- Closes a front corner of a wheeled machine cabinet and traps the edge of its air grille. 3,000 a year, half for each side.
- Datum: X from the cabinet's centre line, Y rearward from the front face of a sheet upright, Z from the upright's middle.
- Upright: 2 mm sheet with 5.5 mm holes at X 120 and 222, Z ±170, for screws from behind. Its side stands at X 244 and slants inward by 12° forward of Y 24.
- Grille: 3 mm thick, lies on the upright out to X 130, with 9.2 mm holes at X 120, Z ±170. Its slots must stay free up to X 99.
- Side cover: outer face at X 247.5, starting at Y 30.8. Its tongue, X 244 to 245.6, reaches forward to Y 24.5.
- The hood above has its front at Y −15 and its rim at Z 217. The frame is to be hidden from Z −205 to 205.
- Indoors, 10 to 38 °C, flame class V0. Loads are knocks only.

Left and right covers are needed in equal numbers, so I make the part symmetrical about its middle height: turned over, it fits the other side, and one mould serves both. It is moulded in ABS V0.

The cover is an open channel, 430 high with a 3 mm wall. Its side follows the upright's 12° slant. The inner return stops on the grille's face at Y −3 and clamps it.

Four bosses stand 12 mm off the inside and end on the upright. The two inner ones pass through the grille's holes and locate it. Their cored holes taper from 3.4 to 3.1 mm for 4.2 mm tapping screws, so no screw shows in front.

Along the rear edge a rebate 6 mm long leaves a lip about 1.7 thick that covers the side cover's tongue. The boss walls are nearly as thick as the face, so sink marks are a risk; textured paint helps to hide them.

The model, in CadQuery:

```python
"""Corner cover. The right-hand cover about its middle height; turned over it is the left-hand one.
Y runs from the middle of the cabinet's depth here, so the upright's front face, the brief's Y 0, lies at Y -258."""

from math import radians, tan
import cadquery as cq

ROOT_R = 0.8
WIDTH = 495
DEPTH = 546
COVER_H = 430
COVER_WALL = 3.5
COVER_SEAM_Y = -228
LAP = 6
CHEEK = 12
CHEEK_Y = COVER_SEAM_Y - LAP
CORNER_X, CORNER_R, CORNER_NOSE_R, CORNER_WALL = 103, 10, 4, 3
CORNER_BOSSES = [(x, z) for x in (120, 222) for z in (-170, 170)]
GRILLE_Y = -261
GRILLE_T = 3
FRAME_X = WIDTH / 2 - COVER_WALL
FRAME_FRONT = GRILLE_Y + GRILLE_T


def cheek(y):
    """How far the sides have drawn in there."""
    return (CHEEK_Y - y) * tan(radians(CHEEK))


front, lean = -DEPTH / 2, tan(radians(0.5))


def body(less):
    """The cover's full outline, drawn in by less, over the whole height."""
    nose, side, face = CORNER_X + less, WIDTH / 2 - less, front + less
    return (
        cq.Workplane("XY")
        .workplane(offset=-COVER_H / 2)
        .polyline([
            (nose + (COVER_SEAM_Y - front) * lean, face),
            (side - cheek(face), face),
            (side - 0.1, CHEEK_Y),
            (side, COVER_SEAM_Y),
            (nose, COVER_SEAM_Y),
        ])
        .close()
        .extrude(COVER_H)
        .edges("|Z").edges("<Y").edges(">X").fillet(CORNER_R - less)
        .edges("|Z").edges("<Y").edges("<X").fillet(CORNER_NOSE_R - less)
    )


cover = body(0).cut(body(CORNER_WALL))

# the return ends on the grille
cover = cover.cut(
    cq.Workplane("XY")
    .workplane(offset=-COVER_H)
    .moveTo(0, GRILLE_Y)
    .rect(CORNER_X + 2 * CORNER_WALL, COVER_SEAM_Y - GRILLE_Y, centered=False)
    .extrude(2 * COVER_H)
)

rebate = [(FRAME_X, COVER_SEAM_Y), (FRAME_X, COVER_SEAM_Y - LAP), (WIDTH / 2 - 1.8, COVER_SEAM_Y - LAP), (WIDTH / 2 - 1.7, COVER_SEAM_Y)]  # for the side cover
cover = cover.cut(cq.Workplane("XY").workplane(offset=-COVER_H).polyline(rebate).close().extrude(2 * COVER_H))

boss_h = FRAME_FRONT - front - CORNER_WALL
for x, z in CORNER_BOSSES:
    root = cq.Vector(x, front + CORNER_WALL, z)
    cover = cover.union(cq.Workplane(obj=cq.Solid.makeCone(4.5, 4.3, boss_h, root, cq.Vector(0, 1, 0))))
    cover = cover.cut(cq.Workplane(obj=cq.Solid.makeCone(1.55, 1.7, boss_h, root, cq.Vector(0, 1, 0))))

cover = (
    cover.edges("%CIRCLE")
    .filter(lambda e: e.IsClosed() and e.Center().y < GRILLE_Y)
    .fillet(ROOT_R)
)

result = cover
```
